- Covers a servo motor that stands up through a window in the top plate of a bridge. It only has to keep hands and tools off; nothing loads it.
- Datum: the motor's axis, at the plate's upper face.
- Window: 90 mm wide, from 43 mm behind the axis to 33 mm in front.
- Plate: two M5 threads, 69 mm to each side and 10 mm in front.
- Motor: 60 mm square up to 78 mm. Above that a round end, 50 mm across, rises to 119 mm and may stay bare. Its encoder cable, 4.5 mm thick and fixed to the motor, leaves to the rear at 103 mm.
- The power socket points to the rear at 18 mm height and ends 40 mm behind the axis. It must be reachable with the hood on.
- Flat covers close front and rear, each with four M3 screws, 57 mm to either side at heights of 18 and 60 mm.
- The hood is lowered over the fitted motor. 24 a year.

The hood is a bridge over the motor with both ends open, so the power socket can be reached once the rear cover is off. At 24 a year no mould pays, and I mill it from 6061-T6: the outside from above, the hollow from below.

The hollow is 104 mm wide and spans the window. Its walls are 10 mm thick because the covers' M3 screws go into their ends, with 3.5 mm of metal on each side of the thread. Lengthwise it runs from 60 mm behind the axis to 34 mm in front, past the socket and the window.

The roof is 4 mm thick, and its underside is at 82 mm, 4 mm above the motor's square body. A 52 mm hole lets the round end pass with 1 mm all round. The top, at 86 mm, stays below the encoder cable. With the hole alone the hood couldn't be lowered over the fitted motor: the 4.5 mm cable would have to pass through the hole beside the round end, where there is 2 mm at most, even with the hood pushed to one side. So the roof has a slot 8 mm wide, in line with the motor's axis, from the hole out through the rear edge. The cable passes through it while the rear cover is still off. In front of the hole, 8 mm of roof still joins the two sides, which is enough for a hood that nothing loads.

A flange 14 mm wide and 4 mm thick on each side takes the two M5 screws.

The part in CadQuery (millimetres):

```python
"""Motor hood."""

import cadquery as cq


def both(*sizes, about=0):
    return sorted(about + side * size for size in sizes for side in (-1, 1))


def grid(us, vs):
    return [(u, v) for u in us for v in vs]


PITCH = {3: 0.5, 4: 0.7, 5: 0.8, 6: 1, 8: 1.25, 10: 1.5, 12: 1.75, 16: 2, 20: 2.5}
CLEARANCE = {3: 3.4, 4: 4.5, 5: 5.5, 6: 6.6, 8: 9, 10: 11, 12: 13.5, 16: 17.5}
HOOD_X = (-60, 34)
HOOD_W = 124
HOOD_H = 86
HOOD_WALL = 10
HOOD_T = 4
HOOD_FLANGE = 14
HOOD_OPENING = 52
HOOD_SLOT = 8  # the motor's encoder cable passes here as the hood is lowered
HOOD_SCREWS, HOOD_FRONT_SCREWS = grid([10], both(69)), grid(both(57), [18, 60])


def block(x, width, height):
    return cq.Workplane("XY", origin=(x[0], 0, 0)).box(
        x[1] - x[0], width, height, centered=(False, True, False)
    )


def tap(body, plane, places, m, depth):
    """Blind tapped holes, drilled three pitches deeper than the thread."""
    return (
        body.copyWorkplane(cq.Workplane(plane))
        .pushPoints(places)
        .hole(round(m - PITCH[m], 1), depth + 3 * PITCH[m])
        .copyWorkplane(cq.Workplane(plane))
        .pushPoints(places)
        .hole(m, depth)
    )


back, front = HOOD_X
part = (
    block(HOOD_X, HOOD_W, HOOD_H)
    .union(block(HOOD_X, HOOD_W + 2 * HOOD_FLANGE, HOOD_T))
    .cut(block(HOOD_X, HOOD_W - 2 * HOOD_WALL, HOOD_H - HOOD_T))
    .cut(block((back, 0), HOOD_SLOT, HOOD_H))  # through the roof, from the opening to the rear edge
)
part = (
    part.copyWorkplane(cq.Workplane("XY", origin=(0, 0, HOOD_H)))
    .hole(HOOD_OPENING, HOOD_T)
    .copyWorkplane(cq.Workplane("XY", origin=(0, 0, HOOD_T)))
    .pushPoints(HOOD_SCREWS)
    .hole(CLEARANCE[5], HOOD_T)
)
front_plane = cq.Plane(origin=(front, 0, 0), xDir=(0, 1, 0), normal=(1, 0, 0))
back_plane = cq.Plane(origin=(back, 0, 0), xDir=(0, -1, 0), normal=(-1, 0, 0))
for plane in (front_plane, back_plane):
    part = tap(part, plane, HOOD_FRONT_SCREWS, 3, 7)

result = part
```
